Where a surgical light's spring arm pivots on its knuckle, a moving link comes up through the arm's roof. This part covers that opening against fingers and fluid. Measure x along the arm and z up from the pivot.

- It is fixed to the arm: roof at z 20, 50 mm wide, with two M4 threads at x 83, y ±12.
- The roof's slot is 10 mm wide and ends at x 86.
- The arm's side plates rise above the roof: an edge of 40 mm radius about the pivot, then a hollow 40 mm blend that meets the roof at x 53.
- The knuckle's eye, 38 mm in radius, turns 35 degrees each way. The link's eye swings with it and reaches 39 mm from the pivot.
- A film 43.2 mm wide and 0.3 thick slides in under the part from the knuckle side and must run freely.
- Stay within the arm's width.
- Wiped with disinfectant; carries no load.
- 600 a year.

The shape is a ramp: high over the link's eye, low where it meets the roof. I mould it in white ABS, top up and parted along its lower edge. It is open below and toward the knuckle, so it releases without slides, with half a degree of draft on the sides.

Side walls and tail are 2 mm; the sloping roof is 2 mm measured upright, 1.9 mm square to its face. The front lip's underside lies 40.5 mm from the pivot, 1.5 mm clear of the link's eye, which leaves room for the film. From there the roof falls to a flat tail between x 76 and 92. The tail covers the end of the slot by 6 mm and takes the two screws in 4.5 mm holes.

It is 49 mm wide outside and about 45 mm inside, so the film has at least 0.7 mm each side. The lower edges of the side walls are cut to the outline of the arm's side plates and stand on them. The long top edges at both sides are rounded by 1 mm for wiping. The top edges across the lip and the tail's end are still square as drawn, and need the same 1 mm before the mould is made.

The part in OpenSCAD (millimetres):

```openscad
// Rear hood. Its sides stand on the cheeks, and its tail covers the load link's slot.

$fn = 96;

ARM_TOP = 20;
CHEEK_R = 40;
CHEEK_BLEND = 40;
HOOD_W = 49;
HOOD_TIP = 66;
HOOD_END = 92;
HOOD_SCREWS = [for (y = [-12, 12]) [83, y]];
HOOD_R = 40.5;  // lip's underside from the pivot
HOOD_FOOT = 76; // start of the flat tail
HOOD_WALL = 2;
HOOD_DRAFT = 0.5;
HOOD_FILLET = 1;
SCREW_D = 4.5;
eps = 0.001;

function polar(r, angle) = [r * cos(angle), r * sin(angle)];

function arc(center, r, from, to, first = 0) =
    [for (i = [first : $fn]) center + polar(r, from + (to - from) * i / $fn)];

// how far the draft has drawn a wall in at height z
function inset(z) = (z - ARM_TOP) * tan(HOOD_DRAFT);

// the roof's underside, as [x, z]
tip = polar(HOOD_R, HOOD_TIP);
foot = [HOOD_FOOT, ARM_TOP];

// extrudes an [x, z] outline to both sides of the middle plane
module side_extrude(width) {
    rotate([90, 0, 0])
        linear_extrude(width, center = true)
            children();
}

module cheek_outline() {
    // the blend touches the arm's top and the cheek's circle
    reach = CHEEK_R + CHEEK_BLEND;
    blend_z = ARM_TOP + CHEEK_BLEND;
    blend_x = sqrt(reach^2 - blend_z^2);
    touch = asin(blend_z / reach);
    polygon(concat(
        [[0, 0], [blend_x, 0]],
        arc([blend_x, blend_z], CHEEK_BLEND, 270, 180 + touch),
        arc([0, 0], CHEEK_R, touch, 90, first = 1)
    ));
}

// drafted block under the top line from a to b, with its long top edges rounded
module rounded_block(a, b) {
    dir = (b - a) / norm(b - a);
    angle = atan2(dir.y, dir.x);
    depth = HOOD_R;
    hull()
        for (p = [a - dir, b + dir]) {
            top = HOOD_W / 2 - inset(p.y);
            bottom = HOOD_W / 2 - inset(p.y - depth * cos(angle));
            translate([p.x, 0, p.y])
                rotate([0, -angle, 0])
                    rotate([90, 0, 90])
                        linear_extrude(eps)
                            offset(r = HOOD_FILLET)
                                offset(delta = -HOOD_FILLET)
                                    polygon([[-bottom, -depth], [bottom, -depth], [top, 0], [-top, 0]]);
        }
}

// The rear hood's outside: a ramp from the knuckle's eye down to the roof.
module hood_body() {
    up = [0, HOOD_WALL];
    high = ARM_TOP + HOOD_R;
    intersection() {
        union() {
            rounded_block(tip + up, foot + up);
            rounded_block(foot + up, [HOOD_END, ARM_TOP] + up);
        }
        side_extrude(2 * HOOD_W)
            polygon([
                [tip.x, ARM_TOP],
                [HOOD_END, ARM_TOP],
                [HOOD_END - inset(high), high],
                [tip.x + inset(high), high]
            ]);
    }
}

// The room under the ramp, open at the front and below.
module hood_room() {
    low = ARM_TOP - 1;
    high = tip.y + 1;
    half = HOOD_W / 2 - HOOD_WALL;
    intersection() {
        side_extrude(2 * HOOD_W)
            polygon([
                [0, low],
                foot + (foot - tip) / (tip.y - foot.y),
                tip,
                [0, tip.y]
            ]);
        rotate([90, 0, 90])
            translate([0, 0, -1])
                linear_extrude(HOOD_END + 2)
                    polygon([
                        [-half + inset(low), low],
                        [half - inset(low), low],
                        [half - inset(high), high],
                        [-half + inset(high), high]
                    ]);
    }
}

module hood() {
    difference() {
        hood_body();
        hood_room();
        side_extrude(2 * HOOD_W)
            cheek_outline();
        for (p = HOOD_SCREWS)
            translate(p)
                cylinder(d = SCREW_D, h = HOOD_R);
    }
}

hood();
```
